Until a transformer is connected, the open socket on its wall has to stay clean. This throwaway cover does that, and 100,000 a year are needed.

What it meets, with depths in mm from the socket's mouth:
- Outside of the neck: 67.0 across at 3 deep, widening by 2° a side. Ribs begin at 13.3 deep.
- Cavity: 44.4 across at the mouth, narrowing to 38.1 at 70.
- A contact thread, 9.5 across, stands on the axis with its tip at 39. Don't touch it.

What it must do:
- stay on through transport, and come off by gloved hand with a pull of 5 to 50 N;
- not hold a vacuum when pulled;
- stand at most 6 in front of the mouth.

With only 6 mm in front of the mouth, a handle has to go inside. I sink a conical recess 32 mm deep into the cavity and stand a pull fin in it, level with the rim. Fingers reach in on both sides. Two beads run down the fin from its top corners. The recess ends 6.8 mm short of the contact, and the rim stands out only 1.2 mm.

The neck widens toward the tank, so a plain skirt would slide off. Four low bands inside it sit up to 0.3 mm tight on the neck. LDPE stretches that far easily, both on the neck and when the cap strips off its mould core. Gaps of 10° between the bands let air in.

I estimate a pull of 26 N when new and about 9 N once the plastic has relaxed; both need testing. Walls are about 1.2 mm, injection-moulded in one shot, with four outer ribs on the skirt.

The model, in FreeCAD:

```python
"""Cap."""

import FreeCAD as App
import Part
from FreeCAD import Vector
from math import radians, sin, tan

NECK_R, NECK_DRAFT, COLLAR_Z = 33.5, 2, 3
SIDE_R = 45.9
CAP_T, SKIRT_Z, LIP_R, CAP_RIB_R, CAP_RIB_D, CAP_RIB_Z = 1.2, 11, 35.5, 33.6, 4.4, -1.1
CONE_TOP_R, CONE_FLOOR_R, CONE_Z = 20, 6.5, 31
FIN_W, FIN_ROOT, FIN_T, FIN_ROOT_T, BEAD_D, BEAD_DRAFT = 7.6, (8.4, 27), 1.5, 2.2, 2.6, 0.6
CONE_T, CAP_PLAY, GRIP, GRIP_Z, GRIP_W, VENT_ANGLE = 0.8, 0.1, 0.3, 9.5, 2, 10

ORIGIN, AXIS_Z = Vector(0, 0, 0), Vector(0, 0, 1)


def lean(height, angle):
    """How far a drafted wall moves over its height."""
    return height * tan(radians(angle))


def profile(*corners):
    """A face on the XZ plane, its corners given as (x, z), or (x, z, radius) for a rounded one."""
    stops = []
    for i, (x, z, *radius) in enumerate(corners):
        corner = Vector(x, 0, z)
        if not radius:
            stops.append([corner])
            continue
        r = radius[0]
        before, after = corners[i - 1], corners[(i + 1) % len(corners)]
        u = (Vector(before[0], 0, before[1]) - corner).normalize()
        v = (Vector(after[0], 0, after[1]) - corner).normalize()
        half = u.getAngle(v) / 2
        middle = (u + v).normalize() * (r / sin(half) - r)
        stops.append([corner + u * (r / tan(half)), corner + middle, corner + v * (r / tan(half))])
    edges = []
    for i, stop in enumerate(stops):
        edges.append(Part.LineSegment(stops[i - 1][-1], stop[0]).toShape())
        if len(stop) == 3:
            edges.append(Part.Arc(*stop).toShape())
    return Part.Face(Part.Wire(edges))


def symmetric(*half):
    """A whole outline from its right half."""
    return [*half] + [(-x, y) for x, y in reversed(half)]


def polar(shape, start):
    """Four copies of a shape around the Z axis."""
    return [shape.rotated(ORIGIN, AXIS_Z, start + 90 * i) for i in range(4)]


skirt_r = NECK_R + CAP_PLAY
hem_r = skirt_r + lean(SKIRT_Z, NECK_DRAFT)
grip_r = NECK_R + lean(GRIP_Z - COLLAR_Z, NECK_DRAFT)

fin_front = profile(*symmetric((FIN_W / 2, -CAP_T), FIN_ROOT, (CONE_FLOOR_R, CONE_Z)))
fin_front.translate(Vector(0, -FIN_ROOT_T, 0))
fin_side = symmetric((FIN_T / 2, -CAP_T), (FIN_ROOT_T / 2, CONE_Z))
fin_side = Part.Face(Part.makePolygon([Vector(-CONE_TOP_R, y, z) for y, z in fin_side + fin_side[:1]]))
fin = fin_front.extrude(Vector(0, 2 * FIN_ROOT_T, 0)).common(fin_side.extrude(Vector(2 * CONE_TOP_R, 0, 0)))
bead_h = CONE_Z + CAP_T
beads = [Part.makeCone(BEAD_D / 2, BEAD_D / 2 + lean(bead_h, BEAD_DRAFT), bead_h, Vector(x, 0, -CAP_T))
         for x in (-FIN_W / 2, FIN_W / 2)]
fin = fin.multiFuse(beads).removeSplitter()

rib = Part.makeCone(CAP_RIB_D / 2, CAP_RIB_D / 2 + lean(SKIRT_Z, NECK_DRAFT), SKIRT_Z - CAP_RIB_Z)
rib = rib.makeFillet(1, [min(rib.Edges, key=lambda e: e.CenterOfMass.z)])
rib.translate(Vector(CAP_RIB_R, 0, CAP_RIB_Z))

band = profile((hem_r, GRIP_Z - 2 * GRIP_W), (grip_r - GRIP, GRIP_Z - GRIP_W), (grip_r - GRIP, GRIP_Z),
               (hem_r + GRIP, SKIRT_Z - CAP_PLAY))
band = band.revolve(ORIGIN, AXIS_Z, 90 - VENT_ANGLE)

# Conical recess, rim, and skirt with a lip and four ribs
outside = profile((0, CONE_Z), (CONE_FLOOR_R, CONE_Z, 0.5), (CONE_TOP_R, -CAP_T, 1), (skirt_r + CAP_T, -CAP_T, 1),
                  (hem_r + CAP_T, SKIRT_Z - CAP_T), (LIP_R, SKIRT_Z - CAP_T), (LIP_R, CONE_Z + CAP_T),
                  (0, CONE_Z + CAP_T))
cap = outside.revolve(ORIGIN, AXIS_Z, 360)
cap = cap.multiFuse(polar(rib, 45) + [fin]).removeSplitter()

# The hollow
hollow = profile((CONE_FLOOR_R + CONE_T, CONE_Z + CAP_T), (CONE_TOP_R + CONE_T, 0, 0.5), (skirt_r, 0, 0.5),
                 (hem_r, SKIRT_Z), (SIDE_R, SKIRT_Z), (SIDE_R, CONE_Z + CAP_T))
cap = cap.cut(hollow.revolve(ORIGIN, AXIS_Z, 360))

# Four bands grip the neck; the cavity breathes through the gaps between them
cap = cap.multiFuse(polar(band, 45 + VENT_ANGLE / 2)).removeSplitter()

result = cap
Part.show(result)
```
